Carries the pivot of one of two hooks that hold a parcel under a drone. Datum: the pivot's axis; X away from the parcel's middle, Z up, in mm.

- Hook pivot: a shoulder screw with an M4 thread at (0, 0). The hook turns against the post's side face and pulls down with 75 N.
- Cross rod: 10 outside, parallel to the pivot at (43, -1). It takes the load to the landing legs and is threaded through during assembly.
- Holder tray: its top lies at Z = -12.5, with M3 screws from below at X = 13 and 29. The tray is thin and must not be bent by the parcel.
- A 3 mm flat bar links this post to its twin, with M4 screws at (9, 2) and (27, 2), on the face away from the hook.
- Outdoors; 200 a year.

The hook hangs 43 mm from the rod, so 75 N would turn the post about it with 3.2 N m. The flat bar takes that moment: its two screws, 18 mm apart, carry about 180 N each. The tray only keeps the post upright.

I mill it from 6061-T6 flat bar as a plain block, 63 x 20 x 12 mm. Twelve millimetres of thickness gives the M4 pivot a long thread and the rod a broad seat.

The rod's hole is 10.2 mm, so the rod slides through by hand, and leaves 3.4 mm of metal above it. The two M3 threads in the foot are 9 mm deep. They end 3.5 mm below the M4 holes, so the two sets don't meet. The upper corners are rounded to 6 mm.

The model, in CadQuery:

```python
"""Hook post."""

import cadquery as cq

SHEET = 1.5
LEG_X = 135
ROD_D = 10
ROD_Z = 235
TRAY_Z = 222
TRAY_TOP = TRAY_Z + SHEET
HOOK_X = 92
HOOK_Z = 236
POST_T = 12
POST_H = 20
POST_END = 10
POST_SCREWS = (13, 29)
POST_TAP = 9
POST_ROD, POST_BORE = (LEG_X - HOOK_X, ROD_Z - HOOK_Z), ROD_D + 0.2
SPINE_SCREWS = [(9, 2), (27, 2)]


def make_hook_post():
    """Carries a hook's pivot, at the origin, and hands its load to the cross rod. Y is up here, the brief's Z; Z runs along the pivot from the middle of the thickness."""
    foot, far = TRAY_TOP - HOOK_Z, LEG_X - HOOK_X + POST_END
    return (
        cq.Workplane("XY")
        .moveTo(-POST_END, foot)
        .rect(far + POST_END, POST_H, centered=False)
        .extrude(POST_T / 2, both=True)
        .edges("|Z and >Y")
        .fillet(6)
        .faces(">Z")
        .workplane(origin=(0, 0, 0))
        .pushPoints([(0, 0), *SPINE_SCREWS])
        .hole(4)
        .pushPoints([POST_ROD])
        .hole(POST_BORE)
        .copyWorkplane(cq.Workplane("XZ", origin=(0, foot, 0)))
        .pushPoints([(x, 0) for x in POST_SCREWS])
        .hole(3, POST_TAP)
    )


result = make_hook_post()
```
